Each wheel of a small robot sits directly on the shaft of its gear motor. This part hangs that motor under the deck; four a robot, 8,000 a year.

Measure from the shaft's axis and the gearbox's front face. The deck's underside is 34.5 mm above the shaft. Its M3 clearance holes lie 13.5 mm to each side, 9 and 33 mm behind the face, and their screws come from above. The gearbox is 37 mm across, with its axis 7 mm above the shaft. Its face has a 12 mm boss round the shaft and six M3 threads, 4 mm deep, on a 31 mm circle round the gearbox's axis, one of them straight below it.

The wheel begins 7 mm ahead of the face. Nothing may hang more than 17 mm below the shaft. The wheel pushes up with 22 N, or about 210 N in a drop, 26 mm ahead of the face, and sideways with up to 7 N at the floor, 37.5 mm below the shaft.

An L of 2 mm sheet steel joins the upright motor face to the level deck. At 8,000 a year a progressive die pays, and DC01 takes the bend with a 2 mm inside radius. It is then zinc plated.

The weakest line is the upper pair of motor screws, 52 mm above the floor: (22 × 25 + 7 × 52) / 22 = 42 MPa, against a yield from about 140 MPa. A drop gives 210 × 25 / 22 = 240 MPa and may bend it; that has to be tested.

I use four of the six threads. A hole for the lowest would leave only 0.65 mm of steel beside the 12.3 mm bore for the boss.

Between gearbox and foot there are 7 mm, too little to hold a nut. The foot therefore has four 4.2 mm holes for clinch nuts, and the screws go in from above.

The upright is 40 mm wide and ends in a 20 mm radius round the gearbox's axis, 13 mm below the shaft. The foot reaches 40 mm back, which takes in both rows of screws.

CAD program (CadQuery, mm):

```python
"""Motor bracket: the shaft is z, the gearbox's front face is z = 0, the wheel lies at +z, and -y is up."""

from math import cos, radians, sin
import cadquery as cq

SIDES = (-1, 1)
CLEAR = {2.5: 2.9, 3: 3.4, 4: 4.5}  # clearance holes


def both(*points):
    """Each point, left and right of the centre line."""
    return [(side * x, y) for x, y in points for side in SIDES]


WHEEL_R = 37.5
DECK_T = 2
LOWER_TOP = 74
LOWER_Z = LOWER_TOP - DECK_T
SHAFT_OFF = 7
BOSS_D = 12
MOTOR_PCD = 31
MOTOR_HOLES = [(MOTOR_PCD / 2 * cos(radians(a)), MOTOR_PCD / 2 * sin(radians(a)) - SHAFT_OFF) for a in (30, 150, 210, 330, 90, 270)]
MOTOR_SCREWS = MOTOR_HOLES[:4]
BRACKET_T, BRACKET_R, BRACKET_W, BRACKET_FOOT, BRACKET_CORNER = 2, 2, 40, 40, 3
BRACKET_H = LOWER_Z - WHEEL_R
BRACKET_HOLES = both((13.5, 9), (13.5, 33))  # across, and back from the gearbox's face
BRACKET_BORE = BOSS_D + 0.3
CLINCH_HOLE = 4.2

bracket = (
    cq.Workplane("YZ")
    .polyline([(-SHAFT_OFF, 0), (-SHAFT_OFF, BRACKET_T), (-BRACKET_H, BRACKET_T), (-BRACKET_H, -BRACKET_FOOT),
               (BRACKET_T - BRACKET_H, -BRACKET_FOOT), (BRACKET_T - BRACKET_H, 0)])
    .close()
    .extrude(BRACKET_W / 2, both=True)
    .edges(cq.selectors.NearestToPointSelector((0, BRACKET_T - BRACKET_H, 0)))
    .fillet(BRACKET_R)
    .edges(cq.selectors.NearestToPointSelector((0, -BRACKET_H, BRACKET_T)))
    .fillet(BRACKET_R + BRACKET_T)
    .edges("|Y").edges("<Z")
    .fillet(BRACKET_CORNER)
)
bracket = bracket.union(
    cq.Workplane("XY", origin=(0, -SHAFT_OFF, 0)).circle(BRACKET_W / 2).extrude(BRACKET_T)
)
bracket = bracket.cut(cq.Workplane("XY").circle(BRACKET_BORE / 2).extrude(BRACKET_T))
bracket = bracket.cut(
    cq.Workplane("XY").pushPoints(MOTOR_SCREWS).circle(CLEAR[3] / 2).extrude(BRACKET_T)
)
bracket = bracket.cut(
    cq.Workplane("XZ", origin=(0, -BRACKET_H, 0))
    .pushPoints([(across, -back) for across, back in BRACKET_HOLES])
    .circle(CLINCH_HOLE / 2)
    .extrude(-BRACKET_T)
)

result = bracket
```
